- Cover for the opening above a drone's satellite receiver. It must let radio signals through and lead outside air pressure to a barometer on that receiver.
- It lies in a recess of the upper shell, 0.4 mm deep and 39.2 mm long, 28.3 mm wide at the front and 24.1 mm at the rear. The opening's edge lies 2.6 mm inside the recess's edge.
- The shell's surface is gently crowned and falls about 3.5 mm over 30 mm toward the rear.
- A foam block 19 mm wide and 3.6 mm long leads to the barometer. Its middle lies on the centreline, 4.6 mm behind the recess's front edge.
- No load but handling. Outdoors, dry, in the sun.
- 5,000 a year.

The panel has to be transparent to radio, which rules out metal. PC-ABS is, and it bonds well to a plastic shell. Moulding gives the crowned surface directly.

The outline is 38 mm long and tapers from 27 to 23 mm, which leaves 0.6 mm all round in the recess. It rests on a 2 mm ledge, and that is the glue land. The slots' front ends reach 0.5 mm over it, so there the glue must keep to the outer 1.5 mm. Top and underside both follow the shell's surface, 1.1 mm apart: 0.4 mm fills the recess and 0.7 mm stands proud.

Eight slots of 1.2 x 4 mm at 2.6 mm pitch cross the front end. Together they span 19.4 mm, about the width of the foam block, so outside air reaches the barometer through the foam. Narrow slots also keep grass and fingers off it.

The part in build123d (millimetres):

```python
"""Top panel. The satellite receiver's window. Its slots lead the outside pressure through a foam block to the barometer on that receiver.
Drawn where it sits on the drone: x = 0 is the centreline, the front is toward -y, z is up, and the recess's front edge is at y = -12.6."""

import functools
from build123d import *

BODY_ROWS = [(-164, 31, 60, 25, 62, 63, 28, 30, 0), (-150, 31.5, 63.8, 24, 69.5, 71, 29.5, 26.5, 0), (-138, 32.5, 63.8, 22.5, 74.5, 76.5, 31, 24, 0),
             (-122, 33.5, 63.8, 21, 79.5, 82, 31.5, 22, 0), (-100, 34.5, 63.8, 20, 83, 85.5, 31.5, 20, 1), (-75, 35.5, 63.8, 19.5, 84.5, 87, 31.5, 19, 2),
             (-45, 36, 63.8, 20, 83.5, 86, 31, 18.5, 2), (-10, 36, 63.8, 20.5, 81, 83, 30, 18.5, 2), (20, 34.5, 63.8, 21, 77.5, 79.5, 27.5, 21.5, 2),
             (45, 31, 63.8, 21.5, 74.5, 76, 25.5, 24, 1.5), (70, 26.5, 63, 22, 71.5, 73, 24, 26, 1), (92, 25, 62, 22, 69, 70.5, 23.5, 27, 0.8), (116, 23.5, 61, 21, 66, 67.5, 22.5, 28, 0.5)]
BODY_STEP, BEVEL_H, BEVEL_SHARE = 10, 9.5, 0.55
NOSE_PLAN = [(0, -160.5, 30), (24, -156, 5), (30.5, -149, 4), (46, -112, 0), (46, 130, 0)]  # x, y, blend
NOSE_ROWS = [(16, 22), (64, 0), (112, 22)]  # z, how far the nose stands back
TAIL_ROWS = [(15, 94.5), (42, 97.5), (63, 114), (95, 110)]  # z, y of the tail's end
PANEL = [(13.5, -12, 3), (11.5, 26, 3)]  # x, y, blend
PANEL_SINK, PANEL_RISE = 0.4, 0.7
CUT = Mode.SUBTRACT
KEEP = Mode.INTERSECT


def mitred(points, inset):
    """The corners of an anticlockwise polygon whose sides are moved inward."""
    points = [Vector(p) for p in points]
    ways = [(b - a).normalized() for a, b in zip(points, points[1:] + points[:1])]
    inward = [Vector(-w.Y, w.X) for w in ways]
    return [p + (inward[k - 1] + inward[k]) * inset / (1 + inward[k - 1].dot(inward[k])) for k, p in enumerate(points)]


def smooth(rows, x):
    """The row at x, on curves through the given rows that never overshoot them."""
    k = max(0, min(len(rows) - 2, sum(r[0] <= x for r in rows) - 1))
    step = rows[k + 1][0] - rows[k][0]
    t, out = (x - rows[k][0]) / step, []
    for i in range(1, len(rows[0])):
        rates = [(b[i] - a[i]) / (b[0] - a[0]) for a, b in zip(rows, rows[1:])]
        slopes = [rates[0], *(2 * p * q / (p + q) if p * q > 0 else 0 for p, q in zip(rates, rates[1:])), rates[-1]]
        out.append((1 + 2 * t) * (1 - t) ** 2 * rows[k][i] + t * (1 - t) ** 2 * step * slopes[k] + t * t * (3 - 2 * t) * rows[k + 1][i] + t * t * (t - 1) * step * slopes[k + 1])
    return out


def outline(half, plane, inset=0):
    """A face that is symmetric about u = 0, from the corners (u, v, blend) of one half, anticlockwise."""
    corners = [*half, *((-u, v, r) for u, v, r in reversed(half) if u)]
    points, ends = mitred([(u, v) for u, v, _ in corners], inset), []
    for k, p in enumerate(points):
        ends.append([p + (q - p).normalized() * min(corners[k][2], 0.45 * (q - p).length) for q in (points[k - 1], points[(k + 1) % len(points)])])
    edges = []
    for k, p in enumerate(points):
        if corners[k][2]:
            edges.append(Edge.make_bezier(ends[k][0], p, ends[k][1]))
        edges.append(Edge.make_line(ends[k][1], ends[(k + 1) % len(points)][0]))
    return plane * Face(Wire(edges))


@functools.cache
def skin(inset=0):
    """The whole body as one solid; with an inset, the room inside it."""
    sections = []
    for y in range(BODY_ROWS[0][0], BODY_ROWS[-1][0] + 1, BODY_STEP):
        side_x, side_z, deck_x, deck_z, crown, belly_x, belly_z, bevel = smooth(BODY_ROWS, y)
        half = [(belly_x - bevel, belly_z, 2), (belly_x + BEVEL_SHARE * (side_x - belly_x), belly_z + BEVEL_H, 1), (side_x, side_z, 0.8), (deck_x, deck_z, 2), (0, crown + 0.3 * (crown - deck_z), 30)]
        sections.append(outline(half, Plane.XZ.offset(-y), inset))
    with BuildPart() as part:
        loft(sections)
        loft([outline([(x, y + back * (y < 0), r) for x, y, r in NOSE_PLAN], Plane.XY.offset(z), inset) for z, back in NOSE_ROWS], mode=KEEP)
        loft([outline([(45, -170, 0), (45, y - 45, 0), (20.5, y - 1.5, 5), (0, y + 0.5, 30)], Plane.XY.offset(z), 1.2 * inset) for z, y in TAIL_ROWS], ruled=True, mode=KEEP)
    return part.part


with BuildPart() as part:
    extrude(outline(PANEL, Plane.XY.offset(72)), 20)
    add(Pos(0, 0, PANEL_RISE) * skin(), mode=KEEP)
    add(Pos(0, 0, -PANEL_SINK) * skin(), mode=CUT)
    with Locations((0, PANEL[0][1] + 3.5, 82)), GridLocations(2.6, 0, 8, 1):
        Box(1.2, 4, 10, mode=CUT)

result = part.part
```
